Supports the undriven end of a sweeper's roller brush.

- Datum: the end face of the roller's tubular core, bore 76, outside 100.
- Spindle: 20 diameter, reaching 70 into the core. A cross hole for an 8 mm spring pin lies 20 inside the datum.
- A steel beam with the spindle's bearing stands 36 outside the datum.
- Between core and beam, 28 outside the datum, stands a fixed sheet 2 thick. The spindle passes through it in an upright slot 32 wide.
- The roller weighs 5.2 kg and turns at 500 rpm.
- When rollers are changed, one person pushes this part into the core together with a 12 kg side unit, without seeing it. It must find the bore from 15 off centre, at any angle of the roller.
- String and film wind themselves round whatever turns, and must not reach the bearing.
- 120 a year.

Blind fitting shapes this part. Its nose starts at 39.6 mm diameter and widens to 75.6 mm over 30 mm. In a 76 mm bore it still enters when it is 18 mm off centre, and it has no drive feature that would need lining up.

Behind the cone, 40 mm of cylinder carries the roller with 0.2 mm of clearance a side. A disc of 108 mm covers the end of the core and stands 4 mm past it all round, so string that winds up on the roller is kept from creeping onto the spindle. The disc is 8 mm thick and leaves 20 mm to the slotted sheet and 28 mm to the beam.

The disc alone does not keep string from the bearing: over those 28 mm a bare spindle would turn, and string that falls in beside the disc would wind on there. So I ask the beam's designer for a fixed tube round the spindle, 25 mm outside and 22 mm inside, welded into the beam's 26 mm hole. It passes through the sheet's slot and reaches 32 mm from the beam: it covers the 28 mm and ends 4 mm deep in a recess in the disc. If it stopped 2 mm short of the disc, thread and film could still reach the spindle through the slit. The recess is 28 mm across and 6 mm deep, which leaves 1.5 mm round the tube and 2 mm at its end. This part must not run without that tube.

An 8 mm cross hole takes the pin that ties the part to its spindle. The core covers the pin's ends.

I turn it from acetal. It slides into a dirty core without seizing and does not rust there.

The model, in CadQuery:

```python
"""Idle cone."""

import cadquery as cq

ROLLER_HALF = 410
CORE_D = (76, 100)
IDLE_CONE = (40, 30)
IDLE_PIN_X = 390
TUBE_RECESS = (28, 6)  # diameter and depth; the beam's fixed tube ends in it, and keeps string from the spindle

r, (seat, lead) = CORE_D[0] / 2 - 0.2, IDLE_CONE
recess, floor = TUBE_RECESS[0] / 2, 8 - TUBE_RECESS[1]

profile = [
    (10.6, -seat - lead),
    (r - 18, -seat - lead),
    (r, -seat),
    (r, 0),
    (54, 0),
    (54, 7),
    (53, 8),
    (recess, 8),
    (recess, floor),
    (10.6, floor),
    (10.1, floor - 0.5),
    (10.1, 0.5 - seat - lead),
]
cone = cq.Workplane("XZ").polyline(profile).close().revolve(360, (0, 0), (0, 1))
pin_hole = (
    cq.Workplane("XZ", origin=(0, 0, IDLE_PIN_X - ROLLER_HALF))
    .circle(8 / 2)
    .extrude(40, both=True)
)

result = cone.cut(pin_hole)
```
